If limit switch and drive both fail, this block ends the tilt of a machine with a patient in it. A steel lever, 40 mm wide and 25 mm thick, reaches 210 mm from its pivot, swings towards the block and strikes it about a point 135 mm from the pivot. The drive can push with 2,600 N m, and near level the patient, 150 kg at up to 0.73 m from the tilt axis, adds 1,070 N m. Together that is 27 kN there.

The lever must first meet a polyurethane buffer, 30 mm across and 20 mm high with an M8 × 20 stud, and then a solid stop within one more degree.

Datum is the plane where the lever must stop dead. The block stands on a plate with two M10 threads, 40 mm beyond that plane and 44 mm apart along the lever's length, either side of the line of the blow. The lever's middle runs 27 mm above the plate.

Two per machine, 60 a year.

The block takes 27 kN at 27 mm above its foot, so tipping decides its size. I saw it from S235 flat bar: 60 mm long in the direction of the blow, 70 mm wide and 50 mm high. The block would tip about its far edge, 20 mm beyond the screws. Each screw then holds 27 × 27 / 20 / 2 = 18 kN in tension. Friction under the block can't hold the whole blow, so the outer screw, 135 + 22 = 157 mm from the pivot, also takes up to 3,670 / 0.157 = 23,400 N in shear. On the thread's 58 mm² that makes √(314² + 3 × 403²) = 765 N/mm². An M10 of class 8.8, with a yield of 640 N/mm², doesn't bear that, so both screws must be of class 12.9, with 1,080 N/mm².

The buffer sits in a pocket 18 mm deep and so stands 2 mm proud. The lever meets steel first at the block's outer edge, 135 + 35 = 170 mm from the pivot, after 0.67° of travel, inside the one degree allowed. The 11 mm screw holes leave the block enough play to turn flush with the lever, but its outer hole then moves further than the inner one, so the outer screw takes the shear alone. The pocket is 34 mm across, which leaves the 30 mm buffer room to bulge instead of being pinched. Its stud screws into the pocket's floor, between the two M10 holes.

The part in CadQuery (millimetres):

```python
"""Stop block."""

import cadquery as cq

PITCH = {3: 0.5, 4: 0.7, 5: 0.8, 6: 1, 8: 1.25, 10: 1.5, 12: 1.75, 14: 2, 16: 2, 20: 2.5, 22: 1.5}
CLEAR = {3: 3.4, 4: 4.5, 5: 5.5, 6: 6.6, 8: 9, 10: 11, 12: 13.5}
FRAME_OUT = 515
TORQUE_T = 10
PILLAR_IN = FRAME_OUT + TORQUE_T
LEVER_X = 539.5
LEVER_T = 25
BUFFER_H = 20
BUFFER_PROUD = 2
BUFFER_POCKET = 34
STOP_BLOCK = (60, 70, 50)
STOP_BOLTS = [(40, v) for v in (22, -22)]
BUFFER_AT = (0, LEVER_X + LEVER_T / 2 - PILLAR_IN)


def tapped(origin, size, reach):
    """Blind thread along x for a screw that reaches so far in."""
    core, thread = size - PITCH[size], round(reach + 1.6 * PITCH[size], 1)
    floor = round(thread + 1.7 * PITCH[size], 1)
    return (
        cq.Workplane("XY", origin=origin)
        .polyline([
            (0, 0),
            (0, size / 2),
            (thread, size / 2),
            (thread, core / 2),
            (floor, core / 2),
            (floor + 0.3 * core, 0),
        ])
        .close()
        .revolve(360, (0, 0, 0), (1, 0, 0))
    )


def make_stop_block():
    y, z = BUFFER_AT
    pocket = BUFFER_H - BUFFER_PROUD
    return (
        cq.Workplane("XY")
        .box(*STOP_BLOCK, centered=(False, True, False))
        .faces(">Z").workplane(origin=(0, 0, 0))
        .pushPoints(STOP_BOLTS)
        .hole(CLEAR[10])
        .faces("<X").workplane(origin=(0, y, z))
        .circle(BUFFER_POCKET / 2)
        .cutBlind(-pocket)
        .cut(tapped((pocket, y, z), 8, 20))
    )


result = make_stop_block()
```
